Upper shell of a toy's handheld remote, 100,000 a year. x across, y away from the player, heights from the joint with the lower shell, in mm.
- Outline at the joint, right half: (27.5, -36), (31, -42.5), (57, -42.5), (63.5, -34), (59, 0), (54, 12.5), (57, 30), (49, 44), corners rounded 3.
- A separate key panel shows through it: right half (44, -31), (51, -20), (44.5, 31), (41.5, 37), corners 1.5. It has a flange 1.4 wider all round, whose top is at 5.6. The shell must hold that flange down, as it presses the key mat on its board.
- 2 mm screws come from below at (±55, -34) and (±50.2, 29.5). The lower shell has seats round them, 3.5 wide and 0.8 deep; three are drawn out into short slots.
- A 3 mm infrared lamp looks out at the far edge, centred on the joint.
- It gets dropped, and small hands hold it.

The shell is a frame round the key panel, and its main job is to clamp that panel. Its roof's underside lies at height 5.6, on the panel's flange, so the four corner screws hold panel, mat and board together and none of them needs screws of its own.

It is moulded in ABS, 7.2 high, with 1.8 walls and a 1.6 roof. Walls and roof meet in a 0.9 radius inside, because a sharp corner is where a dropped shell cracks. Outside, the top edge steps in and is bevelled over the last 1.5 mm, so it is easy on the hands. The panel's opening is 0.12 larger all round than the panel.

Four 4.2 bosses with 1.55 pilots take the thread-forming screws. Each ends in a 3.4 spigot, 0.7 long, that enters the lower shell and keeps the edges in line.

Half of a 3.1 hole in the far wall lets the lamp out. It lies on the joint, so the mould needs no side action.

CAD program (FreeCAD, mm):

```python
"""Remote top. The joint with the lower shell is at z = 7.3, and the brief's heights start there."""

import math

import FreeCAD as App
import Part
from FreeCAD import Vector

SKIN_DRAFT, CORE_DRAFT = 2.0, 0.6
GRIP = 2.8  # how far inside its boss's tip a drafted pilot has its stated size
SMALL = dict(pilot=1.55, boss=4.2)
SPIGOT = 0.7
LED_D = 3
REMOTE_RIM = [(27.5, -36), (31, -42.5), (57, -42.5), (63.5, -34), (59, 0), (54, 12.5), (57, 30), (49, 44)]  # right half
REMOTE_FACE = [(44, -31), (51, -20), (44.5, 31), (41.5, 37)]
REMOTE_SPLIT = 7.3
REMOTE_TOP = 14.5
REMOTE_WALL, REMOTE_FILLET = 1.8, 0.9
FACE_Z = 11.6
REMOTE_SCREWS = [(55, -34), (-55, -34), (50.2, 29.5), (-50.2, 29.5)]
LAMP_FLANGE_Y = 38.3  # the infrared lamp's tip lies 0.5 inside the rim


def tan(angle):
    return math.tan(math.radians(angle))


def polar(r, angle, about=(0, 0)):
    return about[0] + r * math.cos(math.radians(angle)), about[1] + r * math.sin(math.radians(angle))


def both(half):
    """An outline from its right half, given from the bottom up."""
    return half + [(-a, s) for a, s in half[::-1] if a]


def inset(points, by):
    """A counter-clockwise polygon with every side moved inward."""
    out = []
    for p, q, r in zip(points[-1:] + points, points, points[1:] + points[:1]):
        m, n = (Vector(u[1] - v[1], v[0] - u[0], 0).normalize() for u, v in ((p, q), (q, r)))
        shift = (m + n) * (by / (1 + m.dot(n)))
        out.append((q[0] + shift.x, q[1] + shift.y))
    return out


def corners(points, r):
    """The circles that round a counter-clockwise polygon's corners; hollow corners get a negative radius."""
    turns = [math.copysign(r, (q[0] - p[0]) * (t[1] - q[1]) - (q[1] - p[1]) * (t[0] - q[0]))
             for p, q, t in zip(points[-1:] + points, points, points[1:] + points[:1])]
    return [(*inset(points, turn)[k], turn) for k, turn in enumerate(turns)]


def belt(circles, z):
    """The outline that a belt takes round these circles, counter-clockwise, at height z."""
    pairs = list(zip(circles, circles[1:] + circles[:1]))
    ways = [math.degrees(math.atan2(b[1] - a[1], b[0] - a[0]) - math.acos((a[2] - b[2]) / math.dist(a[:2], b[:2])))
            for a, b in pairs]
    edges = []
    for k, (c, d) in enumerate(pairs):
        sweep = (ways[k] - ways[k - 1]) % 360 - 360 * (c[2] < 0)
        arc = [Vector(*polar(c[2], ways[k - 1] + sweep * f, c), z) for f in (0, 0.5, 1)]
        edges.append(Part.Arc(*arc).toShape())
        start, end = Vector(*polar(c[2], ways[k], c), z), Vector(*polar(d[2], ways[k], d), z)
        edges.append(Part.LineSegment(start, end).toShape())
    return Part.Wire(edges)


def slab(points, h0, h1, draft, r):
    """A prism with this outline at height h0, which narrows by the draft toward h1."""
    circles = corners(points, r)
    base = belt(circles, h0)
    if not draft:
        return Part.Face(base).extrude(Vector(0, 0, h1 - h0))
    by = abs(h1 - h0) * tan(draft)
    return Part.makeLoft([base, belt([(a, s, radius - by) for a, s, radius in circles], h1)], True, True)


def peg(at, d, h0, h1, draft):
    """A round post, d across at height h0 from the joint, which narrows by the draft toward h1."""
    base, way, length = Vector(*at, REMOTE_SPLIT + h0), Vector(0, 0, h1 - h0), abs(h1 - h0)
    if not draft:
        return Part.makeCylinder(d / 2, length, base, way)
    return Part.makeCone(d / 2, d / 2 - length * tan(draft), length, base, way)


def bore(at, d, mouth, level, floor):
    """A cored hole that is d across at this level, and narrows from its mouth to its floor."""
    return peg(at, d + 2 * abs(level - mouth) * tan(CORE_DRAFT), mouth, floor, CORE_DRAFT)


def rounded(body, level, r):
    """A prism or a room with the edges at this height rounded."""
    edges = [e for e in body.Edges if all(abs(v.Z - level) < 0.001 for v in e.Vertexes)]
    return body.makeFillet(r, edges)


def boss(at, d, hole):
    """A hollow post that stands on the wall and ends at the joint; its hole has its size just inside the tip."""
    return peg(at, d, -2, 32, -CORE_DRAFT).cut(bore(at, hole, -3, GRIP, 33))


def bosses(spots, screw):
    return [boss(at, screw["boss"], screw["pilot"]) for at in spots]


def spigots(spots, screw):
    return [peg(at, screw["boss"] - 0.8, 0, -SPIGOT, 0).cut(peg(at, screw["pilot"] + 0.2, -1, 1, 0)) for at in spots]


def remote_room(wall):
    floor = REMOTE_TOP - wall * 0.9
    room = slab(inset(both(REMOTE_RIM), wall), REMOTE_SPLIT - 1, floor, SKIN_DRAFT, 2)
    return rounded(room, floor, REMOTE_FILLET)


def emitter_notch():
    start = Vector(0, LAMP_FLANGE_Y + 1, REMOTE_SPLIT)
    notch = Part.makeCylinder((LED_D + 0.1) / 2, 47 - start.y, start, Vector(0, 1, 0))
    notch.rotate(start, Vector(0, 1, 0), 90)  # keeps the seam clear of the joint
    return notch


def make_remote_top():
    edge = REMOTE_TOP - 1.5
    top = slab(both(REMOTE_RIM), REMOTE_SPLIT, edge, SKIN_DRAFT, 3)
    top = top.fuse(slab(inset(both(REMOTE_RIM), 0.8), edge, REMOTE_TOP, 40, 2.4)).removeSplitter()
    top = top.cut(remote_room(REMOTE_WALL).cut(bosses(REMOTE_SCREWS, SMALL)))
    top = top.fuse(spigots(REMOTE_SCREWS, SMALL)).removeSplitter()
    top = top.cut(slab(inset(both(REMOTE_FACE), -0.12), FACE_Z, REMOTE_TOP + 1, 0, 1.6))
    return top.cut(emitter_notch()).removeSplitter()


result = make_remote_top()
Part.show(result)
```
